Three lenses must sit on one axis in front of an infrared detector, inside an aluminium spectrometer housing.

Datum: the cell's face toward the detector; z runs toward the grating.
- Housing: a recess of 42 mm with its shoulder at z 3, then a bore of 30 mm, free to z 61. The cell is glued in.
- Rear lens: 21 mm across, 6 mm thick, back domed R 33.5, vertex at z 25.
- Middle lens: 23 mm across, 6 mm thick, back hollow R 14.2 over 14 mm with a flat rim round it, vertex at z 40.5.
- Front lens: 25 mm across, 7 mm thick, front domed R 19.9, back hollow R 120 over 18 mm with a flat rim, vertex at z 53.5.
- Keep 17 mm clear for the light between rear lens and detector.

The glass expands far less than aluminium and must not be gripped; 0 to 40 °C, vacuum, 20 g. The heaviest lens weighs 11.3 g. No stray reflections. We build four a year.

The lenses grow toward the grating, so a bore that widens in steps takes them all from that end, smallest first. All three seats and the outer pilot are then turned in one chucking, which puts them on one axis; each lens is centred on its seat before it is potted.

The seats lie where the lens backs touch. The domed rear lens rests on the edge of a 19 mm hole at z 26.38. The other two rest on their flat rims, at z 38.65 and 53.16. The 19 mm hole also leaves the light its way to the detector.

Each step is 0.4 mm wider than its lens. That gap of 0.2 mm all round is filled with silicone, which holds the glass softly and takes up the cell's growth.

The silicone also shuts in the air between the lenses. Without a vent, that air would push the front lens off its seat in vacuum with 50 N (0.101 MPa on 491 mm²), where 20 g puts only 2.2 N on the heaviest lens. So two holes of 1 mm go right across the cell, at z 34 and z 50: one for each space, clear of the silicone. Each comes out on both sides, because one side may lie against the housing's bore and be shut. The glue that holds it in the housing goes only round the flange's rim, so that the air gets out along the pilot.

Outside, 29.95 mm fits the 30 mm bore, and a 41.8 mm flange, 3 mm thick, sets the depth. At 57 mm long the cell covers the front lens's rim. It is 6061 like the housing, anodised black. That alone would miss the need for no stray reflections: dyed anodising looks black, but reflects strongly in the near infrared, where this detector sees. So before the lenses go in, the face toward the detector, the 19 mm hole, the walls left bare between the lenses and the end round the front lens get a matt, vacuum-grade paint with carbon black, which is still black at 1.65 µm. Seats, potting gaps, vents, pilot and the flange's rim are masked.

CAD program (CadQuery, mm):

```python
"""Camera cell."""

import math
import cadquery as cq

LENS_BORE, LENS_FLANGE, LENS_BOND = 30, (42, 3), 0.2  # each lens is centred on its seat and potted in so much silicone, which takes up the cell's growth
CAMERA = {"Rear camera lens": (21, 6, -40, -33.5, 0, 25), "Middle camera lens": (23, 6, 35, 14.2, 14, 40.5), "Camera lens": (25, 7, -19.9, 120, 18, 53.5)}


def rise(r, radius):
    """How far a sphere stands above its vertex, r from the axis."""
    return radius - math.copysign(math.sqrt(radius * radius - r * r), radius)


def lens_cell(lenses, clear, long):
    """The lenses go in from the grating's end, the smallest first. A hollow back lies on its flat rim, a domed one on the edge of its seat."""
    inside, r = [(clear / 2, 0)], LENS_BORE / 2 - 0.025
    for d, _, _, back, hollow, vertex in lenses.values():
        seat = round(vertex - rise(hollow / 2 if back > 0 else inside[-1][0], back), 2)
        inside += [(inside[-1][0], seat), (d / 2 + LENS_BOND, seat)]
    flange = LENS_FLANGE[0] / 2 - 0.1
    return [inside[0], (flange, 0), (flange, LENS_FLANGE[1]), (r, LENS_FLANGE[1]), (r, long - 0.5), (r - 0.5, long), (inside[-1][0], long), *inside[:0:-1]]


CAMERA_CELL = lens_cell(CAMERA, 19, 57)
VENT_D, VENTS = 1, (34, 50)  # right across the cell, one into each space between the lenses

# Bare inner walls and both end faces are painted with carbon black; seats, potting gaps, vents, pilot and the flange's rim are masked
part = cq.Workplane("XZ").polyline(CAMERA_CELL).close().revolve(360, (0, 0), (0, 1))
vents = cq.Workplane("XZ").pushPoints([(0, z) for z in VENTS]).circle(VENT_D / 2).extrude(LENS_BORE / 2, both=True)

result = part.cut(vents)
```
